The bars of a gripper frame are galvanised steel tubes, 30 mm wide and 40 mm high, and this cap presses them against whatever lies on their other side, so that joints can be shifted along the bar without drilling it. One cap must suit two partners, both with M6 threads 23 mm either side of the bar's middle: a block with a notch 18 mm deep around the tube, and a flat plate 9.5 mm thick. In the worst place two caps carry the frame with its panel, 85 kg, or 417 N each; 200 caps are needed a year.

Friction must hold the bar, so the cap has to bear on the tube before it meets its partner. Its notch is 18 mm deep. With the block's 18 mm that makes 36 mm around a 40 mm tube, and the 4 mm gap lets the screws pull tight. The notch is 30.6 mm wide, which allows for the tube's tolerance and its zinc.

It is milled from 6061: outline and notch from below, then the screw holes from above.

Tightened to 5 N m, an M6 screw pulls about 4.2 kN. The tube's corners have a radius of 4 mm, so the cap bears on it only up to 11 mm from the middle. The screw acts 12 mm outside that and bends the 12 mm back with 50 N m, or 52 MPa over its 40 mm width. The panel's weight adds little to that.

Counterbores 11 mm deep sink the screw heads, so hoses don't catch. The corners are cut off down to 16 mm at the ends, where only the screws need metal.

The part in CadQuery (millimetres):

```python
"""Clamp cap."""

import cadquery as cq

CLEAR = {3: 3.4, 4: 4.5, 5: 5.5, 6: 6.6, 8: 9, 10: 11, 12: 13}  # ISO 273
COUNTERBORE_D = 11
BAR_W = 30
BAR_PLAY = 0.6
CROSS_NOTCH = 18
CROSS_HALF = 31
CROSS_TIP = 8
CROSS_SCREW = 23
CAP_L, CAP_BACK, CAP_COUNTERBORE = 40, 12, 11

notch = (
    cq.Workplane("XY")
    .workplane(offset=-CROSS_NOTCH)
    .rect(CAP_L, BAR_W + BAR_PLAY)
    .extrude(CROSS_NOTCH)
)

cap = (
    cq.Workplane("XY")
    .workplane(offset=-CROSS_NOTCH)
    .rect(CAP_L, 2 * CROSS_HALF)
    .extrude(CROSS_NOTCH + CAP_BACK)
    .edges("|Z")
    .chamfer(CAP_L / 2 - CROSS_TIP)
    .cut(notch)
    .faces(">Z")
    .workplane(origin=(0, 0, CAP_BACK))
    .pushPoints([(0, s * CROSS_SCREW) for s in (-1, 1)])
    .cboreHole(CLEAR[6], COUNTERBORE_D, CAP_COUNTERBORE)
)

result = cap
```
